In a robot's spring balancer, two gas springs push a front block away from a rear block, and one plate above and one below hold the blocks together, each in tension with up to 48 kN. Lengthwise from the pivot axis, the rear block reaches from −42 to 42 mm and the front block from 460 to 520 mm, both 340 mm wide; each plate meets M12 threads at 22 mm (on the centre line and 76 and 152 mm to each side), at −24 mm (152 mm to each side) and at 490 mm (the same five places across). The balancer swings between two walls 400 mm apart, the screw heads may not stand proud, and 150 balancers a year are built.

The plate is a tension strap, and its screws decide more than its section. The front row has five, so each carries 48 / 5 = 9.6 kN. Flush heads call for countersinks 6.7 mm deep. In 15 mm plate, 8.3 mm of straight hole remains below them, and the bearing pressure is 9,600 / (12 × 8.3) = 96 MPa, which S355 takes easily.

Between the blocks the full 340 mm isn't needed. I narrow the plate to 200 mm, where the stress is 48,000 / (200 × 15) = 16 MPa. The waist saves about 5.9 kg a plate. It widens again before each block, so the outer screws pull on full-width metal.

Laser cutting gives this outline without tooling, and the countersunk holes are then drilled in a jig, so that they match the blocks. Corners are rounded to 10 mm and the outline is chamfered by 0.5 mm on both faces, because fitters handle an 18 kg plate by its edges.

The part in CadQuery (millimetres):

```python
"""Tie plate."""

import cadquery as cq

edge_break = 0.5
clear_of = {3: 3.4, 4: 4.5, 5: 5.5, 6: 6.6, 8: 9, 10: 11, 12: 13.5, 16: 17.5, 20: 22}
frame_half = 170
front_block_x = 460
front_block_t = 60
tie_t, tie_rear, tie_waist, tie_cut = 15, -80, 100, (60, 105, 420, 460)
rear_tie_spots = [(22, y) for y in (-152, -76, 0, 76, 152)] + [(-24, y) for y in (-152, 152)]
front_tie_spots = [(front_block_x + front_block_t / 2, y) for y in (-152, -76, 0, 76, 152)]
tie_screw = 12


def tie_outline():
    side = [(tie_rear, frame_half), *zip(tie_cut, (frame_half, tie_waist, tie_waist, frame_half)), (front_block_x + front_block_t, frame_half)]
    return side + [(x, -y) for x, y in side[::-1]]


plate = (
    cq.Workplane("XY")
    .polyline(tie_outline())
    .close()
    .extrude(tie_t)
    .edges("|Z")
    .fillet(10)
    .faces("|Z")
    .edges()
    .chamfer(edge_break)
)

# ISO 10642
plate = (
    plate.faces(">Z")
    .workplane(origin=(0, 0, tie_t))
    .pushPoints(rear_tie_spots + front_tie_spots)
    .cskHole(clear_of[tie_screw], 2 * 1.12 * tie_screw, 90)
)

result = plate
```
